- The moving piston and rod of a hand-pumped press jack, with a screw inside for quick height adjustment.
- Datum: the ram's lower end, which rests on the cylinder's floor.
- Cylinder: 48 mm bore. Oil enters through a 3 mm port, 20 mm off the axis, at up to 650 bar.
- Seal: a nylon cup, 43 mm bore and 6.5 mm high, spread by a 40 x 3 mm O-ring.
- Guide: a 44 mm bore with a rubber seal, whose lower end stops the piston's top 172 mm above the floor, after 154 mm of travel.
- Nut for the screw: a 36.05 mm plug, pressed 29 mm into the top. Its 43 mm rim bears on the ram's end at 192 mm.
- Screw: reaches down to 94 mm and carries a cross pin 32 mm long, which turns with it.
- Load: 118 kN along the axis.
- Damp workshop, ten years, 3,000 a year.

Piston and rod are one piece, so no joint between them has to hold 118 kN. The piston is 47.92 mm across and ends at 18 mm. Below it a stub carries the cup, and a groove 40 mm across holds the O-ring that spreads the cup and keeps it on. A 20 mm foot, 1.5 mm high, holds the rest of the piston off the floor, so oil can spread from the port.

The rod is ground to 43.87 mm. Pressing in the nut swells it by about 0.03 mm, which still leaves 0.1 mm in the guide.

A 35 mm hole lets the 32 mm cross pin turn. I drill it down to 20 mm from the lower end, deeper than the screw needs, to save weight. The top is bored to 36 mm for the nut.

The end under the nut's rim is the weakest place: 118 kN / 399 mm² = 296 MPa. That is too near the yield of S355, so the ram is turned from quenched and tempered 42CrMo4. It is phosphated after grinding.

The part in CadQuery (millimetres):

```python
"""Ram. Piston and rod in one, drilled hollow and bored for its nut; origin at its foot."""

import cadquery as cq

FLOOR_Z = 14
LEAD_IN = 0.5
BORE = 48
RAM_D, RAM_TOP = 44, 211
RUN_PLAY, ROD_PLAY = 0.08, 0.13  # on the diameters of piston and rod; its pressed nut swells the rod by 0.03
PISTON_L, RAM_FOOT_D, RAM_FOOT_H = 18, 20, 1.5
PISTON_GROOVE_D = 40
PISTON_GROOVE_Z = 3.5
PISTON_GROOVE_W = 4
PISTON_STUB_D = 43
PISTON_HEEL_T = 2.5
RAM_HOLLOW_D, RAM_FLOOR_Z = 35, 20
RAM_NUT_D = 36
RAM_NUT_L = 34
RAM_NUT_RIM_T = 5
PISTON_HEEL_Z = PISTON_GROOVE_Z + PISTON_GROOVE_W
RAM_L = RAM_TOP - RAM_NUT_RIM_T - FLOOR_Z


def make_ring(bore, outside, t):
    """A washer, gasket, groove or tube, standing on z = 0."""
    return cq.Workplane("XY").circle(outside / 2).circle(bore / 2).extrude(t)


piston, rod = (BORE - RUN_PLAY) / 2, (RAM_D - ROD_PLAY) / 2
stub, shoulder = (PISTON_STUB_D - RUN_PLAY) / 2, PISTON_HEEL_Z + PISTON_HEEL_T
half = [
    (0, 0), (RAM_FOOT_D / 2, 0), (RAM_FOOT_D / 2, RAM_FOOT_H),
    (stub - LEAD_IN, RAM_FOOT_H), (stub, RAM_FOOT_H + LEAD_IN), (stub, shoulder), (piston, shoulder),
    (piston, PISTON_L), (rod, PISTON_L), (rod, RAM_L - 2), (rod - 0.7, RAM_L), (0, RAM_L),
]
ram = (
    cq.Workplane("XZ")
    .polyline(half)
    .close()
    .revolve(360, (0, 0), (0, 1))
    .cut(make_ring(PISTON_GROOVE_D, BORE, PISTON_GROOVE_W).translate((0, 0, PISTON_GROOVE_Z)))
    .faces(">Z")
    .workplane(origin=(0, 0, RAM_L))
    .cboreHole(RAM_HOLLOW_D, RAM_NUT_D, RAM_NUT_L, depth=RAM_L - RAM_FLOOR_Z)
)

result = ram
```
